Crews carry an underwater robot by this part, and a hook may hoist it by the same part with 980 N straight up. It stands fore and aft on the crown of a PVC-U hull 105 mm across.

Measured from the crown and from mid-length: two PVC-U saddles, 10 mm thick, cross its line at 67 mm fore and aft. Each has a slot 10.1 mm wide, open at the top, with its floor at 8.5 mm up. An M5 stud runs crosswise through each saddle at 17.5 mm up.

A gloved hand needs an opening at least 100 mm long at its foot and 50 high in the middle. The carrying case allows 107 mm above the crown, and the tether's socket begins 80 mm aft. Fresh and salt water, sun, cold hands. We build 100 a year.

A half ring carries a central pull with less bending than a straight grip on two posts, and it gives the hand room. In PVC-U it can be cemented to the saddles. It is milled flat from 10 mm plate, which suits a hundred a year.

The inner radius of 58 mm clears a glove, and the outer 78 mm stops short of the socket. That leaves a section 20 deep by 10 thick. As a two-hinged arch it bends with 0.182 x 980 N x 68 mm = 12.1 N m under the hook. That is about 22 MPa with the effect of the curve, half of the material's yield.

Each foot has a notch 10.1 mm wide and 10.5 high that drops over a saddle, so the parts lock crosswise. It ends 2 mm above the saddle's floor, so the feet reach the hull first. A 5.5 mm hole takes the stud; 490 N on it presses with about 10 MPa, even if the cement fails.

The long edges are rounded by 2 mm for the hand.

The model, in OpenSCAD:

```openscad
/*
Handle. A half ring that stands on the hull's crown; it is cemented into the saddles, and their studs pin it.

The origin lies on the crown at mid-length; x runs to the bow, y up. ROD_Y and ROD_Z place the studs:
Y is measured fore and aft from mid-length, and every Z is a height over the floor that the robot stands on.
*/

$fn = 96;

BOND = 0.05;  // line of solvent cement
CLEAR_5 = 5.5;  // clearance hole
HULL_Z = 120;
HULL_D = 105;
ROD_Y = 67;
ROD_Z = 190;
SADDLE_T = 10;
HANDLE_T = 10;
HANDLE_R = 78;
HANDLE_INNER_R = 58;
HANDLE_EDGE = 2;
// halving joint of handle and saddles
HALVING_Z = 182;
HALVING_GAP = 2;
HALVING_R = 1.6;

crown = HULL_Z + HULL_D / 2;
eps = 0.01;

module rounded_rectangle(size, r) {
    offset(r = r, $fn = 96)
        offset(delta = -r)
            square(size, center = true);
}

module half_ring() {
    rotate_extrude(angle = 180, $fn = 360)
        translate([(HANDLE_R + HANDLE_INNER_R) / 2, 0])
            rounded_rectangle([HANDLE_R - HANDLE_INNER_R, HANDLE_T], HANDLE_EDGE);
}

module halving_slot() {
    linear_extrude(HANDLE_T + 2 * eps, center = true)
        rounded_rectangle([SADDLE_T + 2 * BOND, 2 * (HALVING_Z - crown) + HALVING_GAP], HALVING_R);
}

difference() {
    half_ring();
    for (x = [-ROD_Y, ROD_Y]) {
        translate([x, 0, 0])
            halving_slot();
        translate([x, ROD_Z - crown, 0])
            cylinder(d = CLEAR_5, h = HANDLE_T + 2 * eps, center = true);
    }
}
```
